Carries the rotor of a stepper motor and drives a replaceable lead screw. Stations run rearward from the motor's mounting face.

- Lead screw: shoulder at −1 mm, pilot 7 × 14 mm, then an M6 × 1 stud 11 mm long. It must run true.
- Lock nut M12 × 1, from 0 to 4 mm.
- Front bearing, 12 mm bore, from 4 to 12 mm; takes thrust both ways.
- Rotor cores, 12.05 mm bore with a key 2.95 mm wide and 1.2 mm high, from 14.5 to 60.5 mm. Ring magnets between them are magnetised along the axis, and their flux must not short through the shaft.
- Rear bearing, 8 mm bore, from 64 to 71 mm.
- Encoder magnet, 6 × 2.5 mm, rear face at 74.8 mm.
- Loads: 1.8 N m; 325 N of thrust in a jam.
- Something must hold the shaft still while nut and screw are tightened, before the magnet goes in.

Stainless 303 is practically non-magnetic, so it doesn't bridge the ring magnets, and it turns well.

A 14.5 mm collar from 12 to 14.5 mm stops the front bearing on one side and the rotor on the other. The weakest section between rotor and screw is the thread's undercut, 10.6 mm outside and 7 mm inside. Even if all 325 N crossed its 50 mm², that would be 6.5 MPa, and 1.8 N m would add 9.5 MPa of shear.

The screw's pilot bore starts at the front end, with 12 mm of M6 thread behind it. The seats are ground between centres in the two end holes, so they run true to that bore. Each hole has a 60° chamfer for its centre, 0.4 mm deep; without it the rear centre would ride on the magnet pocket's sharp edge. The chamfer widens the pocket's mouth from 6.05 to 6.5 mm. The rear centre must have its point ground off to 4.5 mm across: a pointed one would still be 4.2 mm thick at the pocket's floor, 2 mm down, and would strike the edge of the hexagon socket's 4.1 mm drill hole before it seats on the chamfer.

A keyseat 3 mm wide and 1.5 mm deep lines up the cores. At the rear, a pocket 2 mm deep takes the magnet, and below it lies a 4 mm hexagon socket for the key that holds the shaft.

CAD program (build123d, mm):

```python
"""Motor shaft. The lead screw goes into its front end once the motor is built; z = 0 lies in the mounting face."""

import math
from build123d import *

CAP_L = 11
STACK_AT = CAP_L
LEAD_IN = 0.4
REGISTER_H = 2.5
ROTOR_GAP = 1  # to the front cap's register; the rear has more room, for the packs' lengths add up there
ROTOR_AT = STACK_AT + REGISTER_H + ROTOR_GAP
BOND = 0.05  # play of a bonded seat, on the diameter
KEY_W = 3
KEYSEAT_H = 1.5
FRONT_BEARING = dict(bore=12, ring=17.1, outside=28, width=8)  # 6001-2Z, takes the thrust both ways
REAR_BEARING = dict(bore=8, ring=12.5, outside=22, width=7)  # 608-2Z, floats
FRONT_BEARING_AT, REAR_BEARING_AT = 4, 64
SHOULDER_AT = FRONT_BEARING_AT + FRONT_BEARING["width"]
SEAT_TIGHT = 0.006
UNDERCUT_W, UNDERCUT_AT = 1.6, 2.9
JOURNAL_D = 7
JOURNAL_L = 14
M6 = 6
STUD_AT, SHAFT_END_AT = -1, 74.3
STUD_ROOT_D, COLLAR_D = 10.6, 14.5
PRESS_LEAD_H, PRESS_LEAD_L = 0.25, 0.6
SOCKET_AT = STUD_AT + JOURNAL_L + 0.5
SOCKET_THREAD, SOCKET_DRILL = 12, 14
HOLD_AF, HOLD_H, HOLD_DRILL_D, HOLD_DRILL_H = 4, 5, 4.1, 6.5  # a hexagon key holds the shaft while lock nut and screw are tightened
SENSOR_MAGNET_D = 6
SENSOR_POCKET_H = 2
HANG = (Align.CENTER, Align.CENTER, Align.MAX)


def tan(degrees):
    return math.tan(math.radians(degrees))


def level(z):
    return Plane.XY.offset(z)


def half_section(*points):
    """Radius and height of each corner of a turned piece."""
    with BuildSketch(Plane.XZ) as section:
        Polygon(*points, align=None)
    return section.sketch


def shaft_outline():
    """Radius and station along the shaft: M12 x 1 stud, bearing seat, collar, rotor seat, the rear bearing's shoulder, rear journal."""
    seat, rear, root = FRONT_BEARING["bore"] / 2, (REAR_BEARING["bore"] + SEAT_TIGHT) / 2, STUD_ROOT_D / 2
    front, step = seat + SEAT_TIGHT / 2, UNDERCUT_AT + UNDERCUT_W
    return [(root, STUD_AT), (seat, STUD_AT + seat - root), (seat, UNDERCUT_AT), (root, UNDERCUT_AT), (root, step),
            (front - PRESS_LEAD_H, step), (front, step + PRESS_LEAD_L), (front, SHOULDER_AT), (COLLAR_D / 2, SHOULDER_AT), (COLLAR_D / 2, ROTOR_AT),
            (seat, ROTOR_AT), (seat, REAR_BEARING_AT - LEAD_IN), (seat - LEAD_IN, REAR_BEARING_AT), (rear, REAR_BEARING_AT),
            (rear, SHAFT_END_AT - PRESS_LEAD_L), (rear - PRESS_LEAD_H, SHAFT_END_AT)]


bore, core, pocket = JOURNAL_D / 2, (M6 - 1) / 2, (SENSOR_MAGNET_D + BOND) / 2
floor = SHAFT_END_AT - SENSOR_POCKET_H
socket = [(0, SOCKET_AT + SOCKET_DRILL), (core, SOCKET_AT + SOCKET_DRILL), (core, SOCKET_AT + SOCKET_THREAD), (M6 / 2, SOCKET_AT + SOCKET_THREAD),
          (M6 / 2, SOCKET_AT), (bore, SOCKET_AT), (bore, STUD_AT + LEAD_IN), (bore + LEAD_IN * tan(30), STUD_AT)]
with BuildPart() as shaft:
    # Both end holes have a 60 degree chamfer for the grinding centres
    revolve(half_section(*socket, *shaft_outline(), (pocket + LEAD_IN * tan(30), SHAFT_END_AT), (pocket, SHAFT_END_AT - LEAD_IN),
                         (pocket, floor), (0, floor)), Axis.Z)
    with BuildSketch(level(floor)):
        RegularPolygon(HOLD_AF / 2, 6, major_radius=False)
    extrude(amount=-HOLD_H, mode=Mode.SUBTRACT)
    with Locations((0, 0, floor)):
        Cylinder(HOLD_DRILL_D / 2, HOLD_DRILL_H, align=HANG, mode=Mode.SUBTRACT)
    with BuildSketch(Plane.YZ.offset(FRONT_BEARING["bore"] / 2 - KEYSEAT_H)), Locations((0, (ROTOR_AT + REAR_BEARING_AT) / 2)):
        SlotCenterToCenter(REAR_BEARING_AT - ROTOR_AT, KEY_W, rotation=90)
    extrude(amount=COLLAR_D, mode=Mode.SUBTRACT)

result = shaft.part
```
